- One of two mast side plates of a walk-behind glass lifter, 130 mm apart; they carry boom, lift cylinder and ballast. 120 a year, outdoors.
- Positions are x/z in mm: behind the front axle / above the floor.
- Pins: boom Ø40 at 1220/1000, cylinder Ø30 at 968/210; up to 81 kN per pair.
- Ballast, 136 kg a side: bar Ø25.4 at 1388/655, M12 at 1330/652.
- Meets floor z 172.4, bulkhead x 287.5 (inside bend 20) and its flange z 391.5, rear wall x 1048, shelf z 387.7, mast top z 1075.
- M8: 1098/668 946/234 990/234 1198/971 1242/971.
- M6: 1112/520 1345/945 1345/1010 1130/595 1130/705 450/347 700/347 870/347 901/407 1138/520 1352/775 1171/458 1258/648 1321/842 1112/415 1263/702 1026/402 930/347; from above at x 360, 490, 800.
- Passages: Ø45 at 806/234 806/331 975/470, Ø26 at 1118/630, M20 gland at 1085/410.

The two pins settle the thickness. Each plate takes half of 81 kN, so in 12.7 mm plate the cylinder pin bears with 40,500 / (30 × 12.7) = 106 MPa and the boom pin with 80 MPa. S355 takes that without added bosses.

The plate stays flat and is laser-cut, since all its shape lies in the outline. Its lower edges follow the floor, bulkhead, rear wall and shelf, which gives long welds. The corner at the bulkhead is cut off 20 × 20 mm to clear the bend. Above the shelf the plate narrows to 197 mm beside the boom pin, with 32 mm of steel left ahead of the hole.

Welding would pull the pin holes out of line, so both are bored through the pair afterwards. Every hole for either side is in both plates, so one plate serves left and right. The outline has a 0.3 mm chamfer for the hands that touch it.

The part in build123d (millimetres):

```python
"""Mast cheek, drawn lying flat: x is the brief's x, y is the brief's z (height), and z runs through the thickness."""

from build123d import *

PLATE_6 = 6.35
PLATE_10 = 9.53
PLATE_13 = 12.7
BULKHEAD_BEND = 20
EDGE_BREAK = 0.3  # on the cut edges that a hand meets, where a piece is too large to tumble
KEEPER_BITE = 5
SIDES = (-1, 1)  # left, right
BOOM_ANGLE = 31
TILT_ANGLE = 53
BAR_D = 25.4
FLOOR = 166
FLOOR_TOP = FLOOR + PLATE_6
BULKHEAD_X, BULKHEAD_TOP, REAR_WALL_X = 278, 401, 1048
SPINE_TOP = BULKHEAD_TOP - PLATE_10
MAST_IN = 65
MAST_OUT = MAST_IN + PLATE_13
PIVOT = (1220, 1000)
LIFT_BASE = (968, 210)
LIFT_HOLE = (975, 470)
MAINS_HOLE = (1085, 410)
EARTH_AT = (1112, 520)
HOSE_HOLE = 45
SHELF = 375
SHELF_TOP = SHELF + PLATE_13
PEG_AT = (1388, 655)
WEIGHT_BOLT = (1330, 652)
CONSOLE_SCREWS = [(1345, 945), (1345, 1010)]
REEL_AT = (1098, 668)
RECEIVER_AT = (1130, 650)
REEL_GLAND = (20, -38, -28)
GLAND_THREAD = 20
TANK_Z = (234, 331)
HOSE_HOLE_X = 806
DECK_SCREWS = [(x, s * (MAST_IN + PLATE_13 / 2)) for x in (360, 490, 800) for s in SIDES]
TUBE_V = 24
OUTER = (152.4, 101.6, 7.94, 12)
OUTER_SIDE = OUTER[1] / 2
CHEEK_OUT = OUTER_SIDE + PLATE_10
LIFT_PIN = (322, -96)
TILT_PIN = (1410, -32)
VALVE_SEAT = 116
LIFT_EYE = (35, 82)
SWIVEL_N = 242
SWIVEL_D = 160
SWIVEL_H = (-135, 165)


def shifted(points, by):
    return [(x + by[0], y + by[1]) for x, y in points]


def facing(point, way):
    """At the point, with z along way."""
    return Plane(point, z_dir=way).location


def spot(place, *point):
    return [round(v, 3) for v in (place * Pos(*point)).position]


SIDE_VIEW = Rot(90, 0, 0)
BOOM = Plane((PIVOT[0], 0, PIVOT[1]), x_dir=(-1, 0, 0), z_dir=(0, 1, 0)).location * Rot(0, 0, BOOM_ANGLE)
HEAD = BOOM * Pos(*TILT_PIN) * Rot(0, 0, TILT_ANGLE)
SWIVEL = HEAD * Pos(SWIVEL_N, SWIVEL_H[1], 0) * Rot(-90, 0, 0)
KEPT_PINS = [(SIDE_VIEW * Pos(*PIVOT) * Rot(0, 0, 180), 40, MAST_OUT), (SIDE_VIEW * Pos(*LIFT_BASE), 30, MAST_OUT), (BOOM * Pos(*LIFT_PIN) * Rot(180, 0, 90), LIFT_EYE[0], OUTER_SIDE)]
KEEPERS = [place * Pos(0, d / 2 - KEEPER_BITE, grip) for place, d, grip in KEPT_PINS]
KEEPER_SCREWS = [(-22, 14), (22, 14)]


def beside(frame, point, w, angle, outward=1):
    """On a side plate's face at w, with x along the angle and z off the face."""
    return frame * Pos(*point, w) * Rot(0, 0, angle) * Rot(180 * (w * outward < 0), 0, 0)


def on_boom(u, v, w, angle):
    return BOOM * Pos(u, v, w) * Rot(-90, 0, angle)


def on_drum(angle, h):
    """On the swivel actuator, from its front toward the right, with z outward and x along it."""
    return Rot(0, 0, -angle) * Pos(SWIVEL_D / 2, 0, h - SWIVEL_H[1]) * Rot(0, 90, 0)


CLIP_EAR = 10
CLIPS = {  # the copy that carries it, its size, its place under the bundle
    **{f"shift {k + 1}": ("Mast cheek-1", 18, beside(SIDE_VIEW, (x, 366), MAST_OUT, 180)) for k, x in enumerate((450, 700, 870))},
    **{f"{name} {k + 1}": (f"Mast cheek-{j + 1}", 6, beside(SIDE_VIEW, point, -SIDES[j] * MAST_IN, angle + 180 * j, -1))
       for j, name in enumerate(("console", "tiller")) for k, (point, angle) in enumerate((((900, 420), 5), ((1130, 530), 40), ((1340, 780), 65)))},
    **{f"left {k + 1}": ("Mast cheek-1", 48, beside(SIDE_VIEW, point, MAST_OUT, angle)) for k, (point, angle) in enumerate((((1145, 480), 230), ((1226, 660), 250), ((1288, 850), 256)))},
    **{f"right {k + 1}": ("Mast cheek-2", 35, beside(SIDE_VIEW, point, -MAST_OUT, angle)) for k, (point, angle) in enumerate((((1100, 440), 25), ((1236, 700), 95)))},
    "receiver clip": ("Mast cheek-2", 8, beside(SIDE_VIEW, (1020, 415), -MAST_OUT, 25)),
    "boom bus": ("Mast cheek-2", 6, beside(SIDE_VIEW, (930, 360), -MAST_OUT, 0)),
    "left 4": ("Valve plate-1", 48, on_boom(212, VALVE_SEAT + PLATE_6, -32, 180)),
    "left 5": ("Root cheek-1", 48, beside(BOOM, (275, 20), -OUTER_SIDE, 260)),
    "right 3": ("Root cheek-2", 35, beside(BOOM, (175, 0), OUTER_SIDE, 240)),
    "right 4": ("Root cheek-2", 48, beside(BOOM, (285, 45), OUTER_SIDE, 90)),
    "sensor": ("Root cheek-1", 6, beside(BOOM, (215, 55), -OUTER_SIDE, 240)),
    "left 6": ("Sleeve cheek-1", 48, beside(BOOM, (500, 70), -CHEEK_OUT, 75)),
    "right 5": ("Sleeve cheek-2", 48, beside(BOOM, (500, 70), CHEEK_OUT, 255)),
    "left 7": ("Outer boom-1", 20, on_boom(730, TUBE_V + OUTER[0] / 2, -13, 0)),
    "right 6": ("Outer boom-1", 25, on_boom(690, TUBE_V + OUTER[0] / 2, 10, 180)),
    "right 7": ("Outer boom-1", 35, beside(BOOM, (1100, 36), OUTER_SIDE, -12)),
    "head 1": ("Swivel actuator case-1", 25, SWIVEL * on_drum(0, -68)),
    "head 2": ("Swivel actuator case-1", 18, SWIVEL * on_drum(62, 45) * Rot(0, 0, 25)),
}
CLIP_SCREWS = [place * Pos(0, size / 2 + CLIP_EAR, 0) for _, size, place in CLIPS.values()]


def clip_holes(piece, frame):
    """Where the clips' screws stand on a piece, in the frame in which it is drawn."""
    return [frame.inverse() * screw for (host, _, _), screw in zip(CLIPS.values(), CLIP_SCREWS) if host.startswith(piece)]


def flat(places):
    return sorted({tuple(spot(place, 0, 0)[:2]) for place in places})


def outline(*corners):
    """A polygon; a third number rounds that corner."""
    with BuildSketch() as sketch:
        Polygon(*[c[:2] for c in corners], align=None)
        for x, y, radius in (c for c in corners if len(c) == 3):
            fillet(sketch.vertices().sort_by_distance((x, y, 0))[0], radius)
    return sketch.sketch


def holes(diameter, *points):
    with Locations(*points):
        Circle(diameter / 2, mode=Mode.SUBTRACT)


def drum(diameter, start, end, mode=Mode.ADD):
    axis = Vector(end) - Vector(start)
    with Locations(facing(start, axis)):
        Cylinder(diameter / 2, axis.length, align=(Align.CENTER, Align.CENTER, Align.MIN), mode=mode)


def bore(diameter, start, end):
    drum(diameter, start, end, Mode.SUBTRACT)


def plate_rim(plate):
    """The outline of a flat plate, on both of its faces."""
    faces = plate.faces().sort_by(Axis.Z)
    return faces[0].outer_wire().edges() + faces[-1].outer_wire().edges()


def break_edges(edges, size):
    """A size of 0 leaves them as the laser cuts them."""
    if size:
        chamfer(edges, size)


RECEIVER_SCREWS = [(0, -55), (0, 55)]
edge = EDGE_BREAK

front = BULKHEAD_X + PLATE_10
with BuildPart() as cheek:
    with BuildSketch():
        add(outline((front, FLOOR_TOP), (REAR_WALL_X, FLOOR_TOP), (REAR_WALL_X, SHELF_TOP), (1375, SHELF_TOP), (1422, 620, 60), (1422, 700, 60), (1365, 800, 80),
                    (1365, 1096, 20), (1232, 1096, 20), (1168, 1020, 50), (1168, 880, 100), (1018, 565, 40), (900, 545, 30), (830, SPINE_TOP, 10), (front + BULKHEAD_BEND, SPINE_TOP), (front, SPINE_TOP - BULKHEAD_BEND)))
        holes(40, PIVOT)
        holes(30, LIFT_BASE)
        holes(BAR_D + 0.4, PEG_AT)
        holes(12, WEIGHT_BOLT)
        holes(HOSE_HOLE, *[(HOSE_HOLE_X, z) for z in TANK_Z], LIFT_HOLE)  # vacuum and lift hoses
        holes(GLAND_THREAD, MAINS_HOLE)  # M20 x 1.5 for a conduit gland
        holes(26, *shifted([REEL_GLAND[:2]], REEL_AT))
        holes(8, REEL_AT, *[tuple(spot(keeper, *p)[::2]) for keeper in KEEPERS[:2] for p in KEEPER_SCREWS])
        holes(6, EARTH_AT, *CONSOLE_SCREWS, *shifted(RECEIVER_SCREWS, RECEIVER_AT), *flat(clip_holes("Mast cheek", SIDE_VIEW)))
    extrude(amount=PLATE_13)
    break_edges(plate_rim(cheek), edge)
    for x, _ in DECK_SCREWS[::2]:
        bore(6, (x, SPINE_TOP, PLATE_13 / 2), (x, SPINE_TOP - 12, PLATE_13 / 2))
        bore(5, (x, SPINE_TOP, PLATE_13 / 2), (x, SPINE_TOP - 16, PLATE_13 / 2))

result = cheek.part
```
